On a 25 mm shaft in a robot's forearm, a gear hub of 34 mm diameter sits 3 mm away from a ball bearing (25 × 37 × 7 mm), and this ring fills the gap and keeps the two apart. The bearing's inner ring turns with the shaft and its side face reaches a diameter of 28.6 mm; the face of the standing outer ring begins at 33.4 mm. The ring sees only light axial force, lies in oil, and is used at both ends of the shaft, so 3,000 a year are needed.

Without a spacer the 34 mm hub would run too near the outer ring, which begins at 33.4 mm: the 0.5 mm chamfer on the hub's end leaves a face of 33 mm, only 0.2 mm short of it all round. The ring therefore touches the inner ring only. Its outside is 29 mm, which bears on most of the inner ring's face and stays 2.2 mm clear of the outer ring's.

The bore is 25.2 mm, so it slides over the shaft without play that matters. Only the 3 mm length does real work, because it places the gear. So the ring is turned from C45 bar and then faced to length in a step collet, which holds such a thin ring square.

The edges are chamfered by 0.5 mm. With light force and no sliding, it needs no hardening.

CAD program (OpenSCAD, mm):

```openscad
// Shaft spacer.

$fn = 96;

LEAD_IN = 0.5;  // chamfer of turned edges

SHAFT_SPACER_L = 3;
bore = 25.2;
outside = 29;

// A ring about z with a chamfer on each edge.
module sleeve(bore, outside, length) {
    rotate_extrude()
        polygon([
            [outside / 2 - LEAD_IN, 0],
            [outside / 2, LEAD_IN],
            [outside / 2, length - LEAD_IN],
            [outside / 2 - LEAD_IN, length],
            [bore / 2 + LEAD_IN, length],
            [bore / 2, length - LEAD_IN],
            [bore / 2, LEAD_IN],
            [bore / 2 + LEAD_IN, 0]
        ]);
}

sleeve(bore, outside, SHAFT_SPACER_L);
```
